The floor of a servo's gearbox: it holds the motor and the lower ends of four shafts. Zero is the joint face with the cover above, at the body's centre; z up.

- Output (0, 25): bearing 28 x 8, z -19 to -11, 2.2 kN. Its Ø41.2 gear reaches down to z -8.4.
- Third (4.07, -0.68): needle cup 14 x 10, top at -9, 2.2 kN
- Second (6.96, -22.89): needle cup 10 x 6, top at -3.3, under a 0.3 shim
- First (-8.46, -18.65): bearing 13 x 5, top at -3. A Ø24.5 wheel turns 0.6 above it.
- Motor (0, -30.3): face at -9.8, pilot Ø8, M3 holes on Ø22 at 85, 175, 265 and 355°

The cover has M3 threads at (±17.5, ±41.8) and 3 mm dowels at (-20, 5) and (20, -35). Boards hang on M2.5 studs from z -13 at (±19, 23.5), (±17.5, -7) and (±17.5, 36). The case round it is 47 x 96 inside, corners R12.5. Below z -10.2 it narrows, from y -12 toward -y, to a Ø32.6 seat round the motor. Yearly need: 500.

Shaft spacing decides how the gears mesh, so all bearing seats, the motor's pilot hole and the dowel holes are milled in one set-up from 6061-T6. The underside is the second.

The part is a tray with two depths: z -3 under the small wheels and -9 under the output gear. Away from the seats the floor is at least 4 mm thick. A common boss round the output and third seats goes down to -20.5; it leaves a 1.5 mm lip under the output bearing and a floor under the needle cup.

The motor's screws are countersunk, because one lies under the first wheel, which clears the floor by only 0.6 mm. I use three of the four holes: the countersink of the one at 85° would cut into the seats of the first and second shafts.

Outside, the rim has 0.1 mm of play in the case. The dowel holes are 3.02 mm and blind, so the deck slides on and shuts the dowels in.

CAD program (build123d, mm):

```python
"""Deck."""

from collections import namedtuple
from math import acos, atan2, cos, degrees, dist, radians, sin
from build123d import *

length = 100
width = 51
wall = 2
room_l, room_w = length - 2 * wall, width - 2 * wall
lead_in = 0.3
m3_clear = 3.4
dowel_core = 2.8
room_r = 12.5
cavity_r = 4.2
land_r = 3
dowel_boss_h, dowel_land_y = 8, (-36, -27.5)
seat_wall = 2
deck_t, deck_play, deck_rim = 7, 0.1, 1.5
tray_z, motor_z, motor_pad_w, motor_pad_flare = -3, -9.8, 33, (-24, 10)  # the flare's y and radius
sump_z, sump_y, belly_z, belly_y, belly_r = -9, -10.5, -13, -13.5, 6
deck_boss_z, deck_boss_blend = -20.5, 5.2
deck_screw_span = (35, 83.6)
dowel_ream = 4.5
dowel_drill = 5.2
dowel_slip_d = 3.02
dowel_at = [(-20, 5), (20, -35)]
shaft_pass_d = 24
Gear = namedtuple("Gear", "module teeth shift z0 z1")
motor_pinion, first_wheel = Gear(0.4, 12, 0.4, -2.8, 0.5), Gear(0.4, 60, -0.4, -2.4, 0.6)  # the second wheel passes over the pinion's end
first_pinion, second_wheel = Gear(0.5, 10, 0.42, first_wheel.z1, 5.8), Gear(0.5, 54, -0.42, 1.1, 5.6)
second_pinion, third_wheel = Gear(0.7, 12, 0.4, second_wheel.z1, 13.9), Gear(0.7, 52, -0.4, 6.1, 13.6)
third_pinion, output_gear = Gear(1, 12, 0.4, -8.6, third_wheel.z0), Gear(1, 40, -0.4, -8.4, 5.6)
press = 0.02
Bearing = namedtuple("Bearing", "bore outside width")
bearing_6001 = Bearing(12, 28, 8)
bearing_624 = Bearing(4, 13, 5)
needle_1010, needle_0606 = Bearing(10, 14, 10), Bearing(6, 10, 6)
shim_t = 0.3
shim_gap = 0.4
small_shim = Bearing(6, 10, shim_t)
lower_bearing_top = -11
ring_relief = 0.5
sensor_board_dy = -1.5
sensor_post_x = 19
motor_d = 32
motor_pilot_d = 8
motor_screw_circle = 22
motor_screw_angles = (175, 265, 355)
countersink_d = 6.9
driver_board_y = 14.5
driver_post_span = (35, 43)


def polar(r, angle, centre=(0, 0)):
    return centre[0] + r * cos(radians(angle)), centre[1] + r * sin(radians(angle))


def heading(a, b):
    return degrees(atan2(b[1] - a[1], b[0] - a[0]))


def corners(span_x, span_y, y=0):
    return [(sx * span_x / 2, y + sy * span_y / 2) for sx, sy in ((-1, -1), (1, -1), (1, 1), (-1, 1))]


def centre_distance(pinion, wheel):
    return pinion.module * (pinion.teeth + wheel.teeth) / 2


output_at = (0, 25)
motor_at = (0, -30.3)
third_at = polar(centre_distance(third_pinion, output_gear), -81, output_at)
first_at = polar(centre_distance(motor_pinion, first_wheel), 126, motor_at)
_a, _b, _c = centre_distance(first_pinion, second_wheel), dist(first_at, third_at), centre_distance(second_pinion, third_wheel)
second_at = polar(_a, heading(first_at, third_at) - degrees(acos((_a**2 + _b**2 - _c**2) / (2 * _a * _b))), first_at)
deck_screws = corners(*deck_screw_span)
motor_screws = [polar(motor_screw_circle / 2, a, motor_at) for a in motor_screw_angles]
driver_posts = corners(*driver_post_span, driver_board_y)
sensor_posts = [(s * sensor_post_x, output_at[1] + sensor_board_dy) for s in (-1, 1)]
shaft_foot = lower_bearing_top - bearing_6001.width
Step = namedtuple("Step", "d depth lead_in", defaults=[lead_in])


def needle_step(bearing, sunk=0):
    return Step(bearing.outside - press, sunk + bearing.width, 0.2 if sunk else lead_in)


def ball_steps(bearing, play=0):
    return [Step(bearing.outside + play, bearing.width), Step(bearing.outside - 1.5, bearing.width + ring_relief, 0)]


deck_seats = {
    "output": (output_at, sump_z, [Step(bearing_6001.outside, sump_z - shaft_foot), Step(shaft_pass_d, sump_z - deck_boss_z, 0)]),
    "third": (third_at, sump_z, [needle_step(needle_1010)]),
    "second": (second_at, tray_z, [Step(small_shim.outside + shim_gap, shim_t, 0), needle_step(needle_0606, shim_t),
                                   Step(needle_0606.bore + 2, tray_z - motor_z, 0)]),
    "first": (first_at, tray_z, ball_steps(bearing_624)),
    "motor": (motor_at, tray_z, [Step(motor_pilot_d, tray_z - motor_z, 0)]),
}


def rounded(points):
    """A face from its corners (x, y, radius), counter-clockwise."""
    with BuildSketch() as s:
        Polygon(*(p[:2] for p in points), align=None)
        for x, y, r in points:
            if r:
                fillet(s.vertices().sort_by_distance((x, y, 0))[0], r)
    return s.sketch


def both_sides(right):
    """The right-hand corners, going toward +y, followed by their mirror images."""
    return [*right, *((-x, y, r) for x, y, r in reversed(right))]


def room_outline(grow=0):
    with BuildSketch() as s:
        RectangleRounded(room_w + 2 * grow, room_l + 2 * grow, room_r + grow)
    return s.sketch


def turned(points):
    """A half section from (diameter, z) points, to be revolved about Z; a third number rounds that corner."""
    section = rounded([(d / 2, z, sum(r)) for d, z, *r in points])
    with BuildSketch(Plane.XZ) as s:
        add(section)
    return s.sketch


def seat_section(steps, way):
    """A stepped seat with a lead-in at each mouth, going from z = 0 along way."""
    points, z = [(0, 0)], 0
    for d, depth, lead in steps:
        points += [(d + 2 * lead, z), (d, z + lead), (d, depth)] if lead else [(d, z), (d, depth)]
        z = depth
    return [(d, way * z) for d, z in [*points, (0, z)]]


def seat(steps, way):
    with BuildPart() as p:
        revolve(turned(seat_section(steps, way)), Axis.Z)
    return p.part


def blind_hole(d, full, core, depth, way):
    """A tapped or reamed hole: its full diameter, then the core drill and its point."""
    with BuildPart() as p:
        revolve(turned([(0, 0), (d + 2 * lead_in, 0), (d, way * lead_in), (d, way * full), (core, way * full), (core, way * depth),
                        (0, way * (depth + 0.18 * core))]), Axis.Z)
    return p.part


def cavity_corners(inset=0):
    """The gear room's corners round the lands of deck screws and dowels, from the right-hand dowel on; inset leaves the deck its rim."""
    x, y = room_w / 2 - inset, room_l / 2 - inset
    land_x, land_y = (span / 2 - land_r for span in deck_screw_span)
    far = both_sides([(x, land_y, cavity_r), (land_x, land_y, land_r), (land_x, y, cavity_r)])
    boss_y = dowel_at[0][1]
    boss = [(-x, boss_y + dowel_boss_h, cavity_r), (dowel_boss_h - room_w / 2, boss_y, land_r), (-x, boss_y - dowel_boss_h, cavity_r)]
    near = [(-x, -land_y, cavity_r), (-land_x, -land_y, land_r), (-land_x, -y, cavity_r), (land_x, -y, cavity_r),
            (land_x, dowel_land_y[0], land_r), (x, dowel_land_y[1], cavity_r)]
    return far + boss, near


def cavity_outline(inset=0):
    far, near = cavity_corners(inset)
    return rounded(far + near)


def tray_outline():
    return cavity_outline(deck_play + deck_rim)


def sump_outline():
    """The tray's deep end, for the last stage."""
    far, _ = cavity_corners(deck_play + deck_rim)
    x = far[0][0]
    return rounded([*far, (-x, sump_y, cavity_r), (x, sump_y, cavity_r)])


belly_corner = (room_w / 2 - deck_play - lead_in, room_l / 2 - deck_play - lead_in, room_r - deck_play - lead_in)


def belly_outline():
    """The underside of the sump."""
    return rounded(both_sides([(belly_corner[0], belly_y, belly_r), belly_corner]))


def motor_pad_outline():
    x = motor_pad_w / 2
    return rounded(both_sides([(x, motor_at[1] - x, motor_d / 2), (x, *motor_pad_flare), (belly_corner[0], belly_y, belly_r), belly_corner]))


def deck_boss_outline():
    """One boss round the lower bearings of the last stage."""
    with BuildSketch() as s:
        for centre, bearing in ((output_at, bearing_6001), (third_at, needle_1010)):
            with Locations(centre):
                Circle(bearing.outside / 2 + seat_wall)
        with Locations(Pos(*third_at) * Rot(0, 0, heading(third_at, output_at))):
            Rectangle(dist(third_at, output_at), needle_1010.outside + 3, align=(Align.MIN, Align.CENTER))
        offset(amount=deck_boss_blend)
        offset(amount=-deck_boss_blend)
    return s.sketch


with BuildPart() as p:
    extrude(room_outline(-deck_play), -deck_t)
    extrude(motor_pad_outline(), motor_z)
    extrude(belly_outline(), belly_z)
    chamfer(p.faces().sort_by(Axis.Z)[0].edges(), lead_in)
    extrude(deck_boss_outline(), deck_boss_z, dir=(0, 0, 1))
    extrude(tray_outline(), tray_z, mode=Mode.SUBTRACT)
    extrude(sump_outline(), sump_z, mode=Mode.SUBTRACT)
    for centre, face, steps in deck_seats.values():
        with Locations((*centre, face)):
            add(seat(steps, -1), mode=Mode.SUBTRACT)
    with Locations(*dowel_at):
        add(blind_hole(dowel_slip_d, dowel_ream, dowel_core, dowel_drill, -1), mode=Mode.SUBTRACT)
    with Locations(*deck_screws):
        Hole(m3_clear / 2)
    with Locations(*((x, y, tray_z) for x, y in motor_screws)):
        CounterSinkHole(m3_clear / 2, countersink_d / 2, tray_z - motor_z, counter_sink_angle=90)
    with Locations(*driver_posts, *sensor_posts):
        Hole(2.5 / 2)  # M2.5

result = p.part
```
